- The output shaft of a small servo: it takes 0.84 N·m at stall from the last pinion to the horn.
- Datum: gear underside, on its axis.
- Pinion: module 0.4, 9 teeth, shift +0.45, 20 degrees, 9.0 mm away; ratio 4 : 1. Its teeth cover z 0 to 4.1.
- A wheel 10.56 across turns on the pinion's axis from z 4.6 to 6.9. That axis lies at -158.5 degrees from the stop lug at mid travel. Another wheel, 10.83 across, turns 10.0 mm away at +161.4 degrees, from z 7.4 to 8.7.
- Bearings: 6 x 10 x 2.5 from z 0, on a fixed boss inside it; 6 x 10 x 3 from z 9.1.
- A 6 x 1 rubber ring seals the shaft at z 12.2 to 13.35, and is fitted over the horn end.
- Horn: standard 25-tooth spline, 5.9 across, z 13.9 to 18.4; M3 screw, at least 5 deep.
- Fixed stops at ±95 degrees from mid travel, from radius 5.25 outward, z 4.6 and up.
- Sensor key: 5.08 round, 4.2 over flats, 4 long, from z 2.8.
- Splashes; 20,000 a year.

Spline, stop lug and flatted socket would each need their own cut in bar. At 20,000 a year a metal-injection-moulded blank in 42CrMo4 brings them all. It is then turned, tapped, hobbed, tumbled, hardened, ground and nickel plated. The nickel is 0.003 mm thick and would bring a journal ground to 5.99 mm to 5.996 mm; a 6 mm bearing's bore may be as small as 5.992 mm. The journal is therefore ground to 5.984 mm, +0/-0.005, to finish at 5.99 mm at most and slip into every bearing.

The wheel has 36 teeth and is 4.1 mm wide. Its underside has a recess 10.01 mm across for the lower bearing, which leaves a rim of 1.5 mm under the teeth. The hub is 6.8 mm across and passes the neighbouring wheel by 9.0 - 5.28 - 3.4 = 0.32 mm. It also gives the upper bearing its shoulder.

The spline is parallel and smaller than the 5.984 mm journal, so bearing and seal slip over it. Its grooves run out on a 20 degree cone that lifts the ring onto the journal without cutting it. At the spline's root, round the M3 thread, stall shear is 840 x 2.65 / 69.5 = 32 MPa. The lug reaches 6.35 mm, 1.1 mm onto the stops. At the stop nearer the pinion, 63.5 degrees from its axis, the lug's side clears the wheel there by 9.0 x sin 63.5° - 5.28 - 1.0 = 1.8 mm; the other wheel stands further off.

CAD program (build123d, mm):

```python
"""Output gear. Gear, hub, journal and spline in one; z = 0 is the gear's underside."""

import math
from build123d import *

SLIGHT_DRAFT = 0.5
LEAD_IN = 0.3
MESH_4 = (0.4, 9, 36, 0.45, 0.04)
PRESSURE_ANGLE = 20
TOOTH_BREAK = 0.1
OUTPUT_WIDTH = 4.1
OUTPUT_Z = 15.0
SPLINE_TEETH, SPLINE_D, SPLINE_ROOT_D, SPLINE_LAND, SPLINE_TOP, SPLINE_BREAK = 25, 5.9, 5.3, 0.1, 33.4, 0.4
HORN_THREAD, HORN_PITCH, HORN_THREAD_DEPTH, HORN_DRILL_DEPTH, HORN_SINK_D = 3.0, 0.5, 6.0, 7.2, 3.7
SPLINE_FROM, HUB_D, CORE_D, CORE_TOP, RECESS_RELIEF_D, RECESS_RELIEF = 28.0, 6.8, 3.4, 24.4, 9.2, 0.3
UPPER_BEARING, LOWER_BEARING, UPPER_BEARING_Z = (6, 10, 3), (6, 10, 2.5), 24.1  # MR106ZZ and MR106: bore, outside, width
BEARING_SLIP, PLATING = 0.01, 0.003  # the journal is ground under size by the nickel on both sides, +0/-0.005
JOURNAL_D, LOWER_SEAT_D = UPPER_BEARING[0] - BEARING_SLIP - 2 * PLATING, LOWER_BEARING[1] + BEARING_SLIP
RAMP_ANGLE = 20  # the spline's grooves run out on a cone, which leads the shaft ring onto the journal (ISO 3601-2); tumbling rounds its edges
LUG_WIDTH = 2.0
LUG_REACH = 6.35
LUG_TOP = 23.8
KEY_D = 5.0
KEY_FLATS = 4.2
KEY_LENGTH = 4.0
KEY_Z = OUTPUT_Z + LOWER_BEARING[2] + RECESS_RELIEF
ABOVE, BELOW = (0, 0, 1), (0, 0, -1)
BOTTOM = (Align.CENTER, Align.CENTER, Align.MIN)


def wheel_of(mesh):
    return mesh[0], mesh[2], -mesh[3], mesh[4], 1


def tip_d(form):
    module, count, shift, _, addendum = form
    return module * (count + 2 * addendum + 2 * shift)


def lean(height, angle):
    return height * math.tan(math.radians(angle))


def polar(radius, angle):
    return radius * math.cos(angle), radius * math.sin(angle)


def teeth(module, count, shift, backlash, addendum):
    """Involute teeth, one on +x. The tips stand a little proud: the turned blank gives their diameter."""
    pressure = math.radians(PRESSURE_ANGLE)
    pitch_r = module * count / 2
    base_r, root_r, tip_r = pitch_r * math.cos(pressure), pitch_r + module * (shift - 1.25), pitch_r + module * (shift + addendum + 0.05)
    thick = module * (math.pi / 2 + 2 * shift * math.tan(pressure)) - backlash

    def half(radius):
        roll = math.acos(min(base_r / radius, 1))
        return thick / (2 * pitch_r) + math.tan(pressure) - pressure - math.tan(roll) + roll

    start_r, step = max(base_r, root_r), 2 * math.pi / count
    radii = [start_r + (tip_r - start_r) * k / 4 for k in range(5)]
    with BuildLine(mode=Mode.PRIVATE) as tooth:
        for side in (-1, 1):
            Spline(*[polar(r, side * half(r)) for r in radii])
            if start_r > root_r:
                Line(polar(root_r, side * half(start_r)), polar(start_r, side * half(start_r)))
        Line(polar(tip_r, -half(tip_r)), polar(tip_r, half(tip_r)))
        ThreePointArc(polar(root_r, half(start_r)), polar(root_r, step / 2), polar(root_r, step - half(start_r)))
    return Face(Wire([edge.rotate(Axis.Z, 360 * k / count) for k in range(count) for edge in tooth.edges()]))


def section(points):
    """A half section to revolve about z, from (radius, z) corners."""
    with BuildSketch(Plane.XZ, mode=Mode.PRIVATE) as half:
        Polygon(*points, align=None)
    return half.sketch


def circles(z, places, d):
    with BuildSketch(Plane.XY.offset(z), mode=Mode.PRIVATE) as rounds:
        with Locations(*places):
            Circle(d / 2)
    return rounds.sketch


def double_d(z, d, flats):
    with BuildSketch(Plane.XY.offset(z), mode=Mode.PRIVATE) as plan:
        Circle(d / 2)
        Rectangle(flats, 2 * d, mode=Mode.INTERSECT)
    return plan.sketch


def drafted(plan, height, angle):
    """A plan extruded up, or down if the height is negative; its sides lean in by the angle, or out if that is negative."""
    way, solids = ABOVE if height > 0 else BELOW, []
    for face in plan.faces():
        with BuildPart(mode=Mode.PRIVATE) as block:
            extrude(face, abs(height), dir=way)
            sides = [side for side in block.faces() if abs(side.normal_at().Z) < 0.5]
            draft(sides, Plane(face.center(), z_dir=way), angle)
        solids.append(block.solid())
    return solids


def lead_in(d, z, way, size=LEAD_IN):
    """The chamfer at the mouth of a bore that runs from z up (1) or down (-1)."""
    with BuildPart(mode=Mode.PRIVATE) as cone:
        revolve(section([(0, z), (d / 2 + size, z), (d / 2 - size, z + 2 * way * size), (0, z + 2 * way * size)]), Axis.Z)
    return cone.part


def serrations():
    """The spline's 25 teeth in plan."""
    pitch, land = 2 * math.pi / SPLINE_TEETH, SPLINE_LAND / SPLINE_D
    tooth = ((SPLINE_D, -land), (SPLINE_D, land), (SPLINE_ROOT_D, pitch / 2 - land), (SPLINE_ROOT_D, pitch / 2 + land))
    return [polar(d / 2, k * pitch + turn) for k in range(SPLINE_TEETH) for d, turn in tooth]


def output_spline():
    """The serrations, with their chamfered end; z = 0 is the gear's underside."""
    foot, top = SPLINE_FROM - OUTPUT_Z, SPLINE_TOP - OUTPUT_Z
    with BuildPart(mode=Mode.PRIVATE) as spline:
        with BuildSketch(Plane.XY.offset(foot)):
            Polygon(*serrations(), align=None)
        extrude(amount=top - foot)
        rim = SPLINE_D / 2 - SPLINE_BREAK
        revolve(section([(rim, top), (rim + 1, top - 1), (rim + 1, top)]), Axis.Z, mode=Mode.SUBTRACT)
    return spline.part


def ramp_z(d):
    """Where the shaft ring's lead-in has that diameter, over the gear's underside."""
    return SPLINE_FROM - OUTPUT_Z + (JOURNAL_D - d) / 2 / lean(1, RAMP_ANGLE)


def output_journal(d):
    """The journal at that diameter, and the lead-in from under the spline's roots; z = 0 is the gear's underside."""
    shoulder, nose = UPPER_BEARING_Z - OUTPUT_Z, SPLINE_ROOT_D - LEAD_IN
    with BuildPart(mode=Mode.PRIVATE) as journal:
        revolve(section([(0, shoulder), (d / 2, shoulder), (d / 2, ramp_z(d)), (nose / 2, ramp_z(nose)), (0, ramp_z(nose))]), Axis.Z)
    return journal.part


def output_hub():
    """The moulded hub, with the stop lug on its +x side; z = 0 is the gear's underside."""
    with BuildPart(mode=Mode.PRIVATE) as hub:
        add(drafted(circles(OUTPUT_WIDTH, [(0, 0)], HUB_D), UPPER_BEARING_Z - OUTPUT_Z - OUTPUT_WIDTH, SLIGHT_DRAFT))
        with BuildSketch(Plane.XY.offset(OUTPUT_WIDTH), mode=Mode.PRIVATE) as plan:
            Rectangle(LUG_REACH, LUG_WIDTH, align=(Align.MIN, Align.CENTER))
        add(drafted(plan.sketch, LUG_TOP - OUTPUT_Z - OUTPUT_WIDTH, SLIGHT_DRAFT))
    return hub.part


tip, edge, top = tip_d(wheel_of(MESH_4)) / 2, 2 * TOOTH_BREAK, SPLINE_TOP - OUTPUT_Z
with BuildPart() as gear:
    # the wheel
    revolve(section([(0, 0), (tip - edge, 0), (tip, edge), (tip, OUTPUT_WIDTH - edge), (tip - edge, OUTPUT_WIDTH), (0, OUTPUT_WIDTH)]), Axis.Z)
    extrude(teeth(*wheel_of(MESH_4)), OUTPUT_WIDTH, dir=ABOVE, mode=Mode.INTERSECT)
    # hub and journal
    add(output_hub())
    add(output_journal(JOURNAL_D))
    add(output_spline())
    # horn screw
    core = (HORN_THREAD - HORN_PITCH) / 2
    revolve(section([(0, top), (HORN_SINK_D / 2, top), (HORN_THREAD / 2, top - (HORN_SINK_D - HORN_THREAD) / 2), (HORN_THREAD / 2, top - HORN_THREAD_DEPTH),
                     (core, top - HORN_THREAD_DEPTH), (core, top - HORN_DRILL_DEPTH), (0, top - HORN_DRILL_DEPTH - lean(core, 20))]), Axis.Z, mode=Mode.SUBTRACT)
    # lower bearing seat, its relief and the key's socket
    for d, depth in ((LOWER_SEAT_D, LOWER_BEARING[2]), (RECESS_RELIEF_D, KEY_Z - OUTPUT_Z)):
        Cylinder(d / 2, depth, align=BOTTOM, mode=Mode.SUBTRACT)
    extrude(double_d(KEY_Z - OUTPUT_Z, KEY_D, KEY_FLATS), KEY_LENGTH, mode=Mode.SUBTRACT)
    add(drafted(circles(0, [(0, 0)], CORE_D), CORE_TOP - OUTPUT_Z, SLIGHT_DRAFT), mode=Mode.SUBTRACT)
    add(lead_in(LOWER_SEAT_D, 0, 1, 0.2), mode=Mode.SUBTRACT)

result = gear.part
```
